- Anchors two trailing hoses and the end of their energy chain to a rail car, so that the hose fittings take no pull.
- Datum: the midpoint between two M10 threads, 80 apart on a level line, in the outer face of an upright side plate. The plate's lower edge is 30 below them.
- Hose clamp: twin type with one M8 screw, its middle 148 below the datum, 40 toward one end of the car and 30 inward from the plate's face.
- Chain end link: two M8 screws, 45 toward the other end, 15 and 55 inward, on the same level surface as the clamp.
- If the chain snags, it pulls with 7.6 kN along the car.
- Outward there are 49 mm to the rail.
- Pit, oil and scale. 12 needed a year.

Hoses and chain sit under the car, inward of the plate that holds them, so the part has to reach down past the plate's edge and turn in. A length of rolled angle 160 × 80 × 10 has that shape already. Sawing 120 mm of it and drilling avoids both a bend and a weld.

The long leg bolts on 135 above the shelf's lower face, through two holes of 11. A snag of 7.6 kN on a lever of 148 puts about 15 kN on each M10 screw, which class 10.9 carries. The leg itself sees about 62 MPa of bending across its holes, and about 76 MPa of twist below the plate's edge, so S235 is enough.

Clamp and link screws go into M8 threads in the 10 mm shelf, so no nuts are needed above it. Outside the plate the leg and screw heads take 20 mm. It is painted.

The model, in CadQuery:

```python
"""Hose bracket. A length of angle with its heel on the x axis: the shelf points to -y, the leg down.
It is drawn upside down: on the car the leg points up. The brief's datum is at (0, -10, -135), and -y is inward."""

import cadquery as cq

CLEAR = {4: 4.5, 6: 6.6, 8: 9, 10: 11, 16: 17.5, 24: 26}  # ISO 273, medium
ANCHOR_SCREW = 10
LINK_SCREW = 8
LINK_HOLES_APART = 40
LINK_INSET = 15
HOSE_CLAMP_SCREW = 8
ANGLE_L, ANGLE_H, ANGLE_W, ANGLE_T, ANGLE_X, ANGLE_TOP = 120, 160, 80, 10, -70, 905  # ANGLE_X, ANGLE_TOP and ANGLE_SCREW_Z are places on the car, which is drawn upside down too
ANGLE_SCREWS_APART, ANGLE_SCREW_Z, HOSE_CLAMP_INSET = 80, 770, 20
ANGLE_HOLES = [(ANGLE_X + side * ANGLE_SCREWS_APART / 2, ANGLE_SCREW_Z) for side in (-1, 1)]
HOSE_CLAMP_AT = (HOSE_CLAMP_INSET - ANGLE_L / 2, -ANGLE_W / 2)
HOSE_LINK_HOLES = [(ANGLE_L / 2 - LINK_INSET, (side * LINK_HOLES_APART - ANGLE_W - ANGLE_T) / 2) for side in (-1, 1)]

bracket = (
    cq.Workplane("YZ")
    .polyline([
        (0, 0),
        (-ANGLE_W, 0),
        (-ANGLE_W, -ANGLE_T),
        (-ANGLE_T, -ANGLE_T),
        (-ANGLE_T, -ANGLE_H),
        (0, -ANGLE_H),
    ])
    .close()
    .extrude(ANGLE_L / 2, both=True)
    .copyWorkplane(cq.Workplane("XY"))
    .pushPoints([HOSE_CLAMP_AT])
    .hole(HOSE_CLAMP_SCREW)
    .copyWorkplane(cq.Workplane("XY"))
    .pushPoints(HOSE_LINK_HOLES)
    .hole(LINK_SCREW)
    .copyWorkplane(cq.Workplane("XZ"))
    .pushPoints([(x - ANGLE_X, z - ANGLE_TOP) for x, z in ANGLE_HOLES])
    .circle(CLEAR[ANCHOR_SCREW] / 2)
    .cutBlind(ANGLE_T)
)

result = bracket
```
